Two hydraulic cylinders, one inside each post of a vehicle lift, push their carriages up through identical rods. Oil from above the first piston drives the second.
- Bores 75 mm (first) and 60 mm (second). The first cylinder's ring area must equal the second's full area.
- Stroke 1,700 mm. The gland on top of the barrel is 54 mm long, and the carriage lid must stay clear of it when down.
- Lower end: piston with a 24 mm pilot, 10 mm long, and an M20 × 1.5 stud behind it.
- Upper end: flat lid 15 mm thick, held by an M16 × 40 bolt.
- Push 26.7 kN. The piston joint may also be pulled with 26.7 kN.
- Fully out, foot to lid measures 3,519 mm.
- Polyurethane seals, workshop dust.
- 800 pieces a year.

The equal areas settle the diameter: 75² − 60² = 45², so the rod is 45 mm, a stock size of chromed bar. Hardened shaft steel with a chrome face suits the seals and resists dust.

Buckling is the next question. Counted as 45 mm bar over the whole 3,519 mm with pinned ends, the strut carries π²EI/L² = 33.7 kN. The real one is stiffer, since its lower half is barrel.

Length is stroke plus gland plus 3 mm, 1,757 mm, so the lid stops 3 mm above the gland.

The bar is sawn, and only its ends are worked. Both are milled square. The upper end is tapped M16, 40 mm deep. The lower end has a reamed 24 mm register, 12 mm deep, which centres the piston before the M20 × 1.5 thread draws it up. The face around the register, 10.5 mm wide, takes the push.

Neither end has a lead-in chamfer, and the bare edge would cut the polyurethane seals. A chamfer 5 mm long at the upper end would reach 2 mm into the gland when the carriage is down, and the dust wiper would lie on the taper. The gland is therefore slid on over a tapered fitting sleeve, which is bolted to the upper end by the M16 thread and comes off before the lid goes on. The gland clears the bar by only 0.2 mm all round, too little for a sleeve that covers the edge. So the edge is first rounded with a stone, and the sleeve's foot, 45 mm across, is set flush with the bar.

CAD program (OpenSCAD, mm):

```openscad
/* Rod. */

$fn = 96;

TRAVEL = 1700;
ROD_D = 45;
PILOT = [24, 10];
REGISTER = 12;
ROD_BOLT = 16;
STUD = [20, 20];
STUD_PITCH = 1.5;
GLAND_NOSE = 28;
GLAND_THREAD = [80, 14];
GLAND_GROOVE = [77, 4];
GLAND_FLANGE = 8;
GLAND_H = GLAND_NOSE + GLAND_THREAD[1] + GLAND_GROOVE[1] + GLAND_FLANGE;
ROD_L = TRAVEL + GLAND_H + 3;
ROD_TAP = 40;
eps = 0.01;

module tapped_hole(core_d, thread_d) {
    translate([0, 0, -eps]) {
        cylinder(h = ROD_TAP + 6 + eps, d = core_d);
        cylinder(h = ROD_TAP + eps, d = thread_d);
    }
}

// Ends milled square; a fitting sleeve, bolted on flush, leads the upper end into the gland's seals
difference() {
    cylinder(h = ROD_L, d = ROD_D, center = true);

    translate([0, 0, ROD_L / 2])
        mirror([0, 0, 1])
            tapped_hole(ROD_BOLT - 2, ROD_BOLT);

    translate([0, 0, -ROD_L / 2]) {
        tapped_hole(STUD[0] - STUD_PITCH, STUD[0]);

        // centres the piston
        translate([0, 0, -eps])
            cylinder(h = REGISTER + eps, d = PILOT[0]);
        translate([0, 0, REGISTER])
            cylinder(h = 0.3 * PILOT[0], r1 = PILOT[0] / 2, r2 = 0);
    }
}
```
